- A long hand screw pulls a drone's wing against its pod. This part holds the screw in line while the wing is off, and keeps it from falling out.
- Datum: the screw's axis, which runs across the aircraft. Distances along it are from the pod's root plate, inward.
- Screw: 7 mm shank. A clip 11 mm across sits 31 mm from the plate and a 16 mm knob begins 60 mm from it, with the screw done up. The screw must draw back 10 mm to free the wing.
- Support: a 4 mm plywood frame, square to the aircraft's length. Its near face is 38 mm ahead of the axis, and it can be mortised 9 to 15 mm above the axis, 42.8 to 46.8 mm from the root plate.
- Load: a hand's push or pull on the knob, about 20 N in any direction.
- Dry, inside the pod.
- 400 a year, two in each aircraft.

The guide has to reach 38 mm from the frame to the screw and carry only a hand's push, so a flat arm of 4 mm plywood does it. It is laser-cut from the same sheet as the frame and glued to it.

A tenon 6 mm high and 4 mm deep enters the frame, with a 3 mm shoulder above and below. The arm therefore stands square without a jig. Even without glue on the shoulders, the tenon takes a pull along the screw if the face grain runs along the arm: 20 N x 38 mm / 16 mm³ = 48 MPa.

The eye is 17 mm across with a 7.5 mm hole. That leaves 0.25 mm round the shank, so the screw can find its thread, and 4.75 mm of wood round the hole. The 11 mm clip can't pass.

Standing between clip and knob, the arm stops the clip after about 11 mm of travel. The screw is then clear of the wing and still captive.

CAD program (CadQuery, mm):

```python
"""Screw guide. Tenoned into the main frame; holds a wing screw in line and captive.
Drawn flat from the aircraft's origin, X forward and Y up: the screw's axis is at X 69.8, Y 261.8."""

import cadquery as cq

FRAME_PLY = 4
MAIN_FRAME_X = 108
WING_Z = 255
INCIDENCE = 1.5
WING_SCREW_AT = (70, 5)
SCREW_SHANK = (7, 60)
SCREW_GUIDE_Z = (271, 277)
WING = cq.Location((0, 0, WING_Z), (0, 1, 0), -INCIDENCE)


def spot(place, x=0, y=0, z=0):
    return [round(v, 4) for v in (place * cq.Location((x, y, z))).toTuple()[0]]


(x, _, z), (low, high), front = spot(WING, WING_SCREW_AT[0], 0, WING_SCREW_AT[1]), SCREW_GUIDE_Z, MAIN_FRAME_X + FRAME_PLY
guide = (
    cq.Workplane("XY")
    .polyline([(x, z - 6), (MAIN_FRAME_X, low - 3), (MAIN_FRAME_X, low), (front, low), (front, high), (MAIN_FRAME_X, high), (MAIN_FRAME_X, high + 3), (x, z + 7)])
    .close()
    .extrude(FRAME_PLY)
    .moveTo(x, z)
    .circle(8.5)
    .extrude(FRAME_PLY)
    .moveTo(x, z)
    .circle(SCREW_SHANK[0] / 2 + 0.25)
    .cutThruAll()
)

result = guide
```
